A small slide in a laboratory analyzer is driven by a pinion on a fixed motor. This piece turns the pinion's rotation into the carriage's travel. Datum: the carriage's centre.
- Pinion: stainless steel, module 1, 20 teeth, 20° pressure angle, 6.5 mm face, which lies from 1.5 to 8 mm below the carriage's underside. At home its axis is 120 mm ahead and 37 mm to the side.
- Travel: 133 mm forward and 1.5 mm behind home.
- The carriage is 34 mm long and 5 mm thick and lies above, with two 3.4 mm holes 10 mm ahead and behind, 21.8 mm to the side. A shoulder 18 mm to the side sets the mesh.
- Room below the carriage: 10 mm.
- Force: 10 N, peaks 20 N, both ways.
- Light grease at most; 150 a year.

Brass runs well against a stainless pinion with little grease, and C360 cuts cleanly. The rack is sawn from 10 x 8 mm flat bar, tapped, and its teeth are cut along one edge.

The mesh point moves from 121.5 mm ahead of the carriage's centre to 13 mm behind it. A length of 148 mm, from -20 to +128, leaves at least 6.5 mm of rack beyond either end.

Only the carriage holds it, so at home the mesh lies 103 mm out on a cantilever. At 20 N the teeth push apart with 20 x tan 20° = 7.3 N. With 7.75 mm of brass behind the roots, that bends the bar by about 0.09 mm, little against 2 mm of tooth engagement.

The flat back lies against the carriage's shoulder. Tooth spaces are 0.1 mm wider than nominal for backlash. Two M3 threads run through the full 8 mm.

The part in CadQuery (millimetres):

```python
"""Feed rack. x and y run from the carriage's centre, x ahead, with the pinion toward -y; z = 0 is the rack's underside, and its top at z = 8 lies against the carriage."""

import math
import cadquery as cq

RACK_W, RACK_H, RACK_BACK, RACK_START, RACK_SCREWS = 10, 8, -18, -20, [(-10, -21.8), (10, -21.8)]
MODULE = 1
BACKLASH = 0.1
RACK_LINE = RACK_BACK - RACK_W + MODULE
FEED_RACK = 148


def tan(degrees):
    return math.tan(math.radians(degrees))


length = FEED_RACK

pitch = math.pi * MODULE
gap = lambda depth: pitch / 4 + BACKLASH / 2 - depth * tan(20)
first, last = math.floor(RACK_START / pitch), math.ceil((RACK_START + length) / pitch)

bar = cq.Workplane("XY", origin=(RACK_START, RACK_BACK - RACK_W, 0)).box(length, RACK_W, RACK_H, centered=False)

gaps = cq.Workplane("XY")
for k in range(first, last + 1):
    x = k * pitch
    gaps = gaps.polyline([
        (x - gap(-1.2), RACK_LINE - 1.2),
        (x + gap(-1.2), RACK_LINE - 1.2),
        (x + gap(1.25), RACK_LINE + 1.25),
        (x - gap(1.25), RACK_LINE + 1.25),
    ]).close()
bar = bar.cut(gaps.extrude(RACK_H))

result = bar.faces(">Z").workplane(origin=(0, 0, 0)).pushPoints(RACK_SCREWS).hole(3)
```
